- Spreads the pressure of four screw heads over the hub of a drone's carbon propeller.
- Hub: flat, 32 mm across, 4.4 mm thick.
- Motor: M3 threads, 8.5 mm deep, on a 23 mm circle; a 9.94 mm centring stub stands 0.6 mm above the hub.
- Screws: M3 × 12, heads 5.5 mm across.
- Load: 82 N pulling the propeller off the motor, 2.9 N m of torque, up to 3,900 rpm.
- It must not upset the balance.
- Rain and dust; 300 a year.

Torque should pass by friction under the hub, not by screws bearing on carbon. 2.9 N m at a radius of 11.5 mm is 252 N. At a friction of 0.2 that asks for about 1.3 kN of clamping, or 315 N per screw, plus 20 N each for thrust. M3 gives that easily, but the bare heads would press on only some 60 mm² of laminate. A disc 31 mm across presses on about 640 mm².

I make it 2 mm thick. That leaves 12 − 2 − 4.4 = 5.6 mm of screw in the motor's threads, nearly twice their diameter.

It is a flat, round part with five holes, so it is cut by laser from 6061-T6. The 10 mm bore fits over the motor's stub and centres the disc, which keeps it in balance. The play there is only 0.06 mm, and a laser holds about 0.1 mm either way, so the bore is cut at 9.7 mm and reamed to 10 mm before tumbling. Tumbling rounds the edge that lies on the carbon, and anodising keeps aluminium and carbon apart in the wet.

The model, in build123d:

```python
"""Propeller plate."""

import math
from build123d import *

PROP_PILOT = 10
PROP_HOLES = 23
PROP_PLATE = (31, 2)


def polar(radius, degrees):
    return radius * math.cos(math.radians(degrees)), radius * math.sin(math.radians(degrees))


PROP_SCREWS = [polar(PROP_HOLES / 2, a) for a in range(45, 360, 90)]

with BuildPart() as plate:
    with BuildSketch():
        Circle(PROP_PLATE[0] / 2)
        Circle(PROP_PILOT / 2, mode=Mode.SUBTRACT)
        with Locations(*PROP_SCREWS):
            Circle(1.6, mode=Mode.SUBTRACT)
    extrude(amount=PROP_PLATE[1])

result = plate.part
```
